Inside the outlet of a 350 bar grease pump, this part backs up the check valve's spring, limits the ball's lift to 1.5 mm and lets the grease through, at up to 28.4 mm² × 10.05 mm/s = 285 mm³/s. All depths count inward from a shoulder at the bottom of an 11.8 mm bore: an M10 × 1 thread runs to 9 mm, a 9 mm chamber follows, and the 8 mm ball, when shut, begins at 14.7. The spring, 7 mm outside and 6 inside, rests on the ball at 16.1 and must then be 6.6 mm long; outward of the shoulder, the thread for the customer's fitting starts after 2.5 mm. Yearly need is 4,000, for greases of NLGI 000 to 2 at −20 to +60 °C.

One hollow screw does all three jobs. It is turned from free-cutting steel 11SMnPb30, because the pressure is nearly the same all round it and leaves little thrust on its thread.

A flange, 11.5 mm across and 2 mm thick, tightens against the shoulder. This locks the screw and fixes the ball's lift without adjustment. The nose ends at 14.7 − 1.5 = 13.2 mm. It is 5 mm thick, so it stands inside the spring with 0.5 mm to spare all round. The spring's seat is at 9.5 mm, which gives the 6.6 mm length.

Grease passes outside the spring and round a 7 mm neck. It enters a 2.5 mm cross hole that opens on both sides, and leaves through the 4 mm bore. The two openings have 9.8 mm² together, so it moves at 285 / 9.8 = 29 mm/s at most.

The bore's outer end is broached as a 4 mm hexagon for the key.

CAD program (OpenSCAD, mm):

```openscad
// Retainer. A hollow screw, locked by its flange: its nose stops the ball, and grease passes outside the spring into its side holes

$fn = 96;
eps = 0.01;

BORE_D = 6.02;
VALVE_Z = -23.5;
VALVE_ANGLE = 60;
BALL_D = 8;
BALL_LIFT = 1.5;
OUTLET_FLOOR = -2;
RETAINER_D = 10;
RETAINER_THREAD = 6;
RETAINER_H = 9.5;
RETAINER_AF = 4;
SIDE_HOLE_D = 2.5;
STOP_D = 5;
FLANGE_D = 11.5;
FLANGE_H = 2;
UNDERCUT_D = 8.6;
UNDERCUT_W = 1.6;
VALVE_SLOPE = tan(VALVE_ANGLE / 2);
VALVE_APEX = VALVE_Z - BORE_D / 2 / VALVE_SLOPE;
BALL_Z = VALVE_APEX + BALL_D / 2 / sin(VALVE_ANGLE / 2);
CHECK_SPRING_OUTER = 7;

STOP_H = OUTLET_FLOOR - BALL_Z - BALL_D / 2 - BALL_LIFT;
SIDE_HOLE_Z = (RETAINER_THREAD + RETAINER_H) / 2;
RETAINER_OUTLINE = [
    [0, STOP_H],
    [STOP_D / 2 - 0.5, STOP_H],
    [STOP_D / 2, STOP_H - 0.5],
    [STOP_D / 2, RETAINER_H],
    [CHECK_SPRING_OUTER / 2, RETAINER_H],
    [CHECK_SPRING_OUTER / 2, RETAINER_THREAD],
    [RETAINER_D / 2 - 0.7, RETAINER_THREAD],
    [RETAINER_D / 2, RETAINER_THREAD - 0.7],
    [RETAINER_D / 2, UNDERCUT_W],
    [UNDERCUT_D / 2, UNDERCUT_W],
    [UNDERCUT_D / 2, 0],
    [FLANGE_D / 2, 0],
    [FLANGE_D / 2, -FLANGE_H],
    [0, -FLANGE_H]
];

// Blind bore with a conical end, open to the hexagon below
module bore() {
    rotate(180 / $fn)
        rotate_extrude()
            polygon([
                [0, 0],
                [RETAINER_AF / 2, 0],
                [RETAINER_AF / 2, RETAINER_H - 0.3 * RETAINER_AF],
                [0, RETAINER_H]
            ]);
}

// Hexagon socket, sized across its flats
module socket() {
    translate([0, 0, -FLANGE_H - eps])
        cylinder(h = 2 * FLANGE_H + eps, r = RETAINER_AF / 2 / cos(30), $fn = 6);
}

module retainer() {
    difference() {
        rotate_extrude() polygon(RETAINER_OUTLINE);
        bore();
        socket();
        translate([0, 0, SIDE_HOLE_Z])
            rotate([90, 0, 0])
                cylinder(h = RETAINER_D, d = SIDE_HOLE_D, center = true);
    }
}

retainer();
```
